A drone motor's rotor hangs on a shaft that runs at 50,000 rpm in two bearings of 1.5 mm bore, at 0 to 2 and 6.5 to 8.5 mm above the motor's foot; their inner rings are 2.2 mm outside, their outer rings 3.1 mm inside. An aluminium bell cap with a reamed 2 mm bore sits on it from 9.1 to 12 mm, and a propeller hub 4 mm high with a 1.5 mm bore is held on the cap by two M2 screws and must be centred without play. The propeller lifts with 1.4 N, which must not draw the rotor out: below the lower bearing there is room 3 mm deep and 4.5 mm wide for a washer, nominally 0.5 mm and picked from 0.4 to 0.6 mm to take up the end play, and a standard E-clip for 1.5 mm shafts. The bell must come out by hand once the clip is off; 12,000 a year.

Three fits have to run true to each other. I turn the ends and groove in soft 420 stainless, harden it, then grind all the fitting diameters in one holding.

The journal is 1.49 mm, so it slides through the bearings by hand. Above it a 2.4 mm flange rests on the upper bearing's inner ring, clear of the outer one, and its 0.6 mm thickness sets the cap's height. The 2.02 mm collar presses into the cap. That press alone keeps cap and shaft together against the propeller's lift, so its tolerance matters: 2 H7/s6, which is a collar of 2.014 to 2.020 mm in a bore of 2.000 to 2.010 mm, and an interference of 0.004 to 0.020 mm. The collar's top 0.4 mm tapers to start the cap straight.

The pin above is 1.51 mm, a light press in the propeller. It ends 0.4 mm below the hub's top, clear of anything laid on it.

At the foot a groove 1.2 mm in diameter and 0.5 mm wide takes the E-clip. The shaft ends 1.6 mm below the foot, within the room given.

CAD program (CadQuery, mm):

```python
"""Motor shaft."""

import cadquery as cq

MOTOR_H = 12
BASE_H = 8.5
SHAFT_D = 1.5
RING_Z = 2.7
RING_H = 7.2
SPIGOT_H = 0.8
CAP_Z = RING_Z + RING_H - SPIGOT_H
COLLAR_D = 2.02
FLANGE_D, COLLAR_TAPER, PIN_D = 2.4, 0.4, SHAFT_D + 0.01  # the cap stops on the flange; the pin centres the propeller without play
JOURNAL_D, SHAFT_FOOT, SHAFT_TOP = SHAFT_D - 0.01, -1.6, 15.6  # the bell slides out of its bearings by hand
CLIP_T = 0.3
GROOVE_D = 1.2
SHIM_T = 0.5
GROOVE_Z, GROOVE_W = -SHIM_T - CLIP_T, 0.5  # 0.1 wider than the standard's groove
COLLAR_TOP = MOTOR_H - 0.1
LEAD_IN = 0.1
SHAFT_PROFILE = [(JOURNAL_D / 2, SHAFT_FOOT + LEAD_IN), (JOURNAL_D / 2, BASE_H), (FLANGE_D / 2, BASE_H), (FLANGE_D / 2, CAP_Z), (COLLAR_D / 2, CAP_Z),
                 (COLLAR_D / 2, COLLAR_TOP - COLLAR_TAPER), (COLLAR_D / 2 - LEAD_IN, COLLAR_TOP), (PIN_D / 2, COLLAR_TOP), (PIN_D / 2, SHAFT_TOP - LEAD_IN)]

shaft = (
    cq.Workplane("XZ")
    .polyline([(0, SHAFT_FOOT), (JOURNAL_D / 2 - LEAD_IN, SHAFT_FOOT), *SHAFT_PROFILE, (PIN_D / 2 - LEAD_IN, SHAFT_TOP), (0, SHAFT_TOP)])
    .close()
    .revolve(360, (0, 0), (0, 1))
)
groove = cq.Workplane("XY", origin=(0, 0, GROOVE_Z)).circle(SHAFT_D).circle(GROOVE_D / 2).extrude(GROOVE_W)

result = shaft.cut(groove)
```
